- Planet gear in the last and most heavily loaded stage of a prosthetic hand's gearbox. Three share the load.
- It meshes with a 12-tooth sun and a fixed 48-tooth ring, both of module 0.4 and a 20 degree pressure angle.
- It turns on a hardened pin of 3 mm, at 6 mm from the gearbox's axis.
- Axial room: 2.7 mm between two flat faces.
- Together the three pass 1.1 N m to their carrier when the hand is overloaded. In free motion each turns on its pin at about 830 rpm.
- Grease lubrication, no upkeep between overhauls.
- 4,500 a year.

Sun and ring leave only one tooth count that fits, 18, with a tip diameter of 8 mm. What I can choose is how the gear stands the load. Each pin carries 1.1 / (3 × 0.006) = 61 N, so each mesh takes about 31 N on a face of 2.5 mm. On teeth this small that means a contact pressure of well over 1,000 MPa. Bronze or plain heat-treated steel would pit, so the gear is hobbed from 16MnCr5 and case-hardened.

The width of 2.5 mm uses the space and leaves 0.1 mm on either side. Hardening distorts the bore, so it is ground afterwards to 3.03 mm, which runs on the pin with 0.03 mm of play. The pin presses on it with only 8 MPa, and no bush is needed. Between bore and tooth roots 1.6 mm of metal remains.

The part in CadQuery (millimetres):

```python
"""Output planet."""

import math
import cadquery as cq


def polar(radius, angle):
    return radius * math.cos(math.radians(angle)), radius * math.sin(math.radians(angle))


MODULE = 0.4
PLANET_Z = 18
BACKLASH = 0.04
GEAR_W = 2.5
OUTPUT_PLANET_BORE = 3.03


def flank(module, teeth, backlash, radius):
    """Half the angle of an involute tooth at that radius."""
    pressure, pitch = math.radians(20), module * teeth / 2
    roll = math.acos(min(pitch * math.cos(pressure) / radius, 1))
    half = (module * math.pi / 2 - backlash) / 2 / pitch
    return math.degrees(half + math.tan(pressure) - pressure - math.tan(roll) + roll)


def gear(module, teeth, backlash=BACKLASH, above=1.0, below=1.25):
    """A spur gear's outline, with a tooth on x."""
    tip, root = (module * (teeth / 2 + depth) for depth in (above, -below))
    foot = module * teeth / 2 * math.cos(math.radians(20))
    side = [(r, flank(module, teeth, backlash, r)) for r in (foot, foot + (tip - foot) * 0.4, tip)]
    step = 360 / teeth
    outline = cq.Workplane("XY").moveTo(*polar(root, -side[0][1]))
    for k in range(teeth):
        a = step * k
        rise, fall = [polar(r, a - half) for r, half in side], [polar(r, a + half) for r, half in side[::-1]]
        gap = [polar(root, a + side[0][1]), polar(root, a + step / 2), polar(root, a + step - side[0][1])]
        outline = (
            outline.lineTo(*rise[0])
            .threePointArc(rise[1], rise[2])
            .threePointArc(polar(tip, a), fall[0])
            .threePointArc(fall[1], fall[2])
            .lineTo(*gap[0])
            .threePointArc(gap[1], gap[2])
        )
    return outline.close()


teeth = PLANET_Z
width = GEAR_W
bore = OUTPUT_PLANET_BORE

result = gear(MODULE, teeth).extrude(width).faces(">Z").workplane(origin=(0, 0, 0)).hole(bore)
```
